A robot arm's supply leads rise through a hole in a tabletop. This part holds them underneath, so that a tug in the cabinet doesn't reach the plugs above.

Requirements, in mm from the centre of the hole at the table's underside:
- The hole is 56 across.
- The table offers two M4 threads, 10 deep, at x −43, y ±16.
- The bundle is up to 21 thick. It runs straight down at x −17.5 and is to be held 62 below the table with a cable tie.
- The hole must stay clear for plugs to pass.
- Pull on the leads: 50 N downward.
- Dry cabinet, no paint wanted.
- 60 a year.

An angle of 1.5 mm galvanised sheet does this with one bend, and needs no coating afterwards. It is laser cut and folded.

The flat leg, 30 × 50 mm, lies against the table with two 4.5 mm holes. The other leg hangs 74 mm down. Its outer face stands 15 mm from the screws, which puts it level with the edge of the 56 mm hole: the bundle lies against it, and the way for the plugs stays open.

Two upright slots, 4 × 10 mm and 20 mm apart, take the tie at 62 mm. The leg runs 12 mm past their middle, so there is metal below them.

A 50 N pull acts 25.5 mm from the screws: 1.3 N·m. Across the two screw holes 41 × 1.5 mm of sheet is left, which gives about 83 MPa, well below what this steel yields at.

CAD program (FreeCAD, mm):

```python
"""Lead bracket. The origin is midway between the screws, 43 mm from the hole's centre, on the face against the table; x points to the hole, z down."""

import FreeCAD as App
import Part
from FreeCAD import Vector
from math import sqrt

CLEAR = {3: 3.4, 4: 4.5, 5: 5.5, 6: 6.6, 8: 9, 10: 11}  # ISO 273 medium


def fold_up(width, height, t, high):
    """Every bend's inner radius is one thickness."""
    out, y = width / 2, -height / 2
    bend = Vector(out - 2 * t, y, 2 * t)
    middle = Vector(1, 0, -1) / sqrt(2)
    a = Vector(-out, y, 0)
    b = Vector(out - 2 * t, y, 0)
    c = Vector(out, y, 2 * t)
    d = Vector(out, y, high)
    e = Vector(out - t, y, high)
    f = Vector(out - t, y, 2 * t)
    g = Vector(out - 2 * t, y, t)
    h = Vector(-out, y, t)
    outline = Part.Wire([
        Part.LineSegment(a, b).toShape(),
        Part.Arc(b, bend + middle * (2 * t), c).toShape(),
        Part.LineSegment(c, d).toShape(),
        Part.LineSegment(d, e).toShape(),
        Part.LineSegment(e, f).toShape(),
        Part.Arc(f, bend + middle * t, g).toShape(),
        Part.LineSegment(g, h).toShape(),
        Part.LineSegment(h, a).toShape(),
    ])
    return Part.Face(outline).extrude(Vector(0, height, 0))


def rounded(at, width, height, r, length):
    box = Part.makeBox(length, width, height, at - Vector(length / 2, width / 2, height / 2))
    return box.makeFillet(r, [e for e in box.Edges if e.BoundBox.XLength > length / 2])


SHEET_T = 1.5
LEAD_TIE, BRACKET_SCREWS = 62, [(0, y, 0) for y in (-16, 16)]
WIDTH, HEIGHT = 30, 50

bracket = fold_up(WIDTH, HEIGHT, SHEET_T, LEAD_TIE + 12)

holes = [rounded(Vector((WIDTH - SHEET_T) / 2, y, LEAD_TIE), 4, 10, 1.5, 3 * SHEET_T) for y in (-10, 10)]
holes += [Part.makeCylinder(CLEAR[4] / 2, 3 * SHEET_T, Vector(*p) - Vector(0, 0, SHEET_T)) for p in BRACKET_SCREWS]

result = bracket.cut(holes)
Part.show(result)
```
